- 200 a year, two in each robot body.
- Job: tie floor, side flanges and deck together across the body, and let chains and cables through.
- Datum: x from the body's middle, y from its centreline, z from the floor's upper face.
- Side flanges of the body: inner edges at y = ±171, top at z = 88. The deck lies on them.
- Deck screws: M4 at x = 139, y = ±48.
- Chains run along x at y = 147 to 158 on both sides, up to z = 77.5.
- Cables: grommets for 25 mm holes at (y, z) = (-118, 38), (-92, 17) and (40, 17).
- Room along x near the floor: an equipment tray ends at 145 and a motor plate starts at 154.
- Load: 245 N of payload, at worst all on one member at mid-span.
- Inside a sealed steel body.

The chains decide the outline. Near the floor the web may only be as wide as the space between them, yet it has to reach the side flanges at the top. So it is 286 mm wide up to z = 80 and 342 mm above, with two ears that pass 2.5 mm over the chains and are welded to the flange edges. The lower edges stay 4 mm clear of the chains.

It is laser cut from 2 mm S235, which welds to the steel body, and has one bend. The web stands at x = 150 to 152, between tray and motor plate. Its top turns 24 mm toward the body's middle to support the deck and take two clinch nuts in 5.4 mm holes.

The payload's 245 N gives 245 × 342/4 = 21 N m at most. The web is 88 mm deep and also welded along the floor, so 2 mm is ample. The three cable holes are cut in the same pass.

CAD program (CadQuery, mm):

```python
"""Crossmember. Here z counts from the ground, so the floor's upper face, z = 0 in the brief, is at z = 112."""

import cadquery as cq

tub_w = 392
tub_h = 90
ground_gap = 110
sheet_t, bend_r = 2, 2  # thickness, inner bend radius
floor_z, rim_z = ground_gap + sheet_t, ground_gap + tub_h
flange_w = 25
cross_x, cross_w, cross_flange, cross_notch_z = 152, 286, 24, 192
cable_hole_d, low_z = 25, 129
cable_holes = {"motor": (-118, 150), "power": (-92, low_z), "signal": (40, low_z)}  # y, z from the ground
clinch_d = 5.4
cross_screws = [(139, -48), (139, 48)]

reach = bend_r + sheet_t  # outer bend radius
part = (
    cq.Workplane("XZ")
    .moveTo(cross_x, floor_z)
    .lineTo(cross_x, rim_z - reach)
    .tangentArcPoint((cross_x - reach, rim_z), relative=False)
    .lineTo(cross_x - cross_flange, rim_z)
    .lineTo(cross_x - cross_flange, rim_z - sheet_t)
    .lineTo(cross_x - reach, rim_z - sheet_t)
    .tangentArcPoint((cross_x - sheet_t, rim_z - reach), relative=False)
    .lineTo(cross_x - sheet_t, floor_z)
    .close()
    .extrude(tub_w / 2 - flange_w, both=True)
)

web = cq.Workplane("YZ", origin=(cross_x - sheet_t / 2, 0, 0))
notches = (  # ways for the chains
    web.pushPoints([(s * (cross_w / 2 + 20), cross_notch_z - tub_h / 2) for s in (-1, 1)])
    .rect(40, tub_h)
    .extrude(sheet_t, both=True)
    .edges("|X")
    .fillet(3)
)
cable_cuts = web.pushPoints(list(cable_holes.values())).circle(cable_hole_d / 2).extrude(sheet_t, both=True)
screw_cuts = (
    cq.Workplane("XY", origin=(0, 0, rim_z))
    .pushPoints(cross_screws)
    .circle(clinch_d / 2)
    .extrude(-sheet_t)
)

result = part.cut(notches).cut(cable_cuts).cut(screw_cuts)
```
